- Holds the optical switch that tells a scanner's tilting head where home is. Datum: tilt axis; x along it from the pan axis, y rearward, z up.
- Mounts on an upright's inner face at x = 24, which has M3 threads at y = ±15.5, z = −37.1.
- The head's flag is 1.6 thick, at x = 11, and sweeps to radius 26.2. The switch must read it 20° below the horizontal, at the rear. The rest of the head sweeps to radius 20.
- Switch: board 33 × 10.5 × 1.6, two M3 holes 19 apart either side of a fork. The fork's slot is 3.1 wide; its floor lies 4.7 from the board's back and its tips 12.4. The fork's middle is 12.5 from the board's inner end, and the lead's socket stands on the board's back from x = 26 outward, where the seat must leave it free.
- A sleeved lead, 10 thick, passes at x = 15.5, y = 31.5, z = −53, and must be tied here with a 4.8 tie.
- Load: a few grams, and tugs on the lead.
- 50 a year, indoors.

Flag and head set the seat's distance. At radius 33.4 the fork's tips stand at 21.0, clear of the head, and its slot's floor at 28.7 clears the flag by 2.5.

The rest joins that seat to the upright. A bar 12 high and 5.5 thick spans both screws, with heads sunk 3.2, and an arm rises from it to the rear. The seat is a ledge 11 wide and 4.4 thick, with inserts for the switch.

A post, 3.5 × 5, hangs down beside the lead, and a 1.2 barb at its end keeps the tie from slipping off.

It is solid PLA, printed with the upright's side on the bed. Bar, arm and post then lie flat and bend along the layers. Only the ledge stands up across them, and it carries just the switch.

The part in FreeCAD (millimetres):

```python
"""Tilt switch bracket. A bar on the right upright that rises behind the yoke to the switch's seat.
Here z = 0 is the upright's foot, 79.1 below the tilt axis."""

import math
import FreeCAD as App
import Part
from FreeCAD import Vector

M3_CLEAR = 3.4
M3_CBORE = 6.2
INSERT_D = 4
TILT_CENTRES = 52.6
MOTOR_HOLES = 31
MOTOR_SCREWS = [(x * MOTOR_HOLES / 2, y * MOTOR_HOLES / 2) for x in (-1, 1) for y in (-1, 1)]
MOTOR_Z = 26.5
TILT_Z = MOTOR_Z + TILT_CENTRES
WALL_X = 24
FIN_X = 11
SWITCH_END = 12.5
SWITCH_HOLES = 19
BAR_T, BAR_H, BAR_FRONT, BAR_CBORE = 5.5, 12, -21, 3.2
SEAT_T, SEAT_W, TILT_SEAT_R, TILT_SEAT_ANGLE = 4.4, 11, 33.4, 20
POST, POST_BARB, POST_KNEE = (3.5, 5), 1.2, 38  # hangs from the bar's rear end and holds the rangefinder's lead
SLEEVE = 10
LARGE_TIE = (4.8, 1.2, (7.5, 5.5, 7.5))
LOOP_TIE = (WALL_X - POST[0] - SLEEVE / 2, 31.5, 26)


def polar(radius, angle):
    return radius * math.cos(math.radians(angle)), radius * math.sin(math.radians(angle))


BAR_SCREWS = [(y, MOTOR_Z + z) for y, z in MOTOR_SCREWS if z > 0]
SWITCH_SCREWS = [(side * SWITCH_HOLES / 2, 0) for side in (-1, 1)]
SEAT_Y, SEAT_Z = polar(TILT_SEAT_R, -TILT_SEAT_ANGLE)
TILT_SEAT = App.Placement(Vector(FIN_X, SEAT_Y, TILT_Z + SEAT_Z), App.Rotation(Vector(1, 0, 0), 90 - TILT_SEAT_ANGLE))


def outline(corners):
    """A polygon from corners (y, z) or (y, z, radius), on the wall's plane."""
    points = [Vector(WALL_X, c[0], c[1]) for c in corners]
    ends, arcs = [], []
    for i, corner in enumerate(corners):
        p = points[i]
        if len(corner) == 2:
            ends.append((p, p))
            arcs.append(None)
            continue
        radius = corner[2]
        back = (points[i - 1] - p).normalize()
        ahead = (points[(i + 1) % len(points)] - p).normalize()
        half = back.getAngle(ahead) / 2
        inward = (back + ahead).normalize()
        start = p + back * (radius / math.tan(half))
        end = p + ahead * (radius / math.tan(half))
        middle = p + inward * (radius / math.sin(half) - radius)
        ends.append((start, end))
        arcs.append(Part.Arc(start, middle, end).toShape())
    edges = []
    for i, arc in enumerate(arcs):
        edges.append(Part.LineSegment(ends[i - 1][1], ends[i][0]).toShape())
        if arc:
            edges.append(arc)
    return Part.Face(Part.Wire(edges))


low, high = BAR_SCREWS[0][1] - BAR_H / 2 - 0.5, BAR_SCREWS[0][1] + BAR_H / 2 - 0.5
seat = [TILT_SEAT.multVec(Vector(0, y, z)) for y, z in ((-SEAT_W / 2, -SEAT_T), (SEAT_W / 2, -SEAT_T), (SEAT_W / 2, 0), (-SEAT_W / 2, 0))]
seat = [(p.y, p.z, 1) if p.z > TILT_SEAT.Base.z else (p.y, p.z) for p in seat]
front, rear, tip = LOOP_TIE[1] - POST[1] / 2, LOOP_TIE[1] + POST[1] / 2, LOOP_TIE[2] - LARGE_TIE[0] / 2 - 2.2

bracket = outline([(BAR_FRONT, low, 4), (19, low, 6), *seat, (22, high), (BAR_FRONT, high, 5.5)]).extrude(Vector(-BAR_T, 0, 0))
# the seat
bracket = bracket.fuse(outline(seat).extrude(Vector(FIN_X - SWITCH_END - 1 - WALL_X, 0, 0))).removeSplitter()
# the post, with a barb under the tie
post = outline([(22, high - 3), (front, POST_KNEE, 3), (front, tip), (rear + POST_BARB, tip), (rear + POST_BARB, tip + 2), (rear, tip + 2), (rear, seat[0][1] + 2), seat[-1]])
bracket = bracket.fuse(post.extrude(Vector(-POST[0], 0, 0))).removeSplitter()

holes = []
for y, z in BAR_SCREWS:
    face = Vector(WALL_X - BAR_T, y, z)
    holes.append(Part.makeCylinder(M3_CLEAR / 2, BAR_T, face, Vector(1, 0, 0)))
    holes.append(Part.makeCylinder(M3_CBORE / 2, BAR_CBORE, face, Vector(1, 0, 0)))
for x, y in SWITCH_SCREWS:
    holes.append(Part.makeCylinder(INSERT_D / 2, SEAT_T, TILT_SEAT.multVec(Vector(x, y, 0)), TILT_SEAT.Rotation.multVec(Vector(0, 0, -1))))
for hole in holes:
    bracket = bracket.cut(hole)

result = bracket.removeSplitter()
Part.show(result)
```
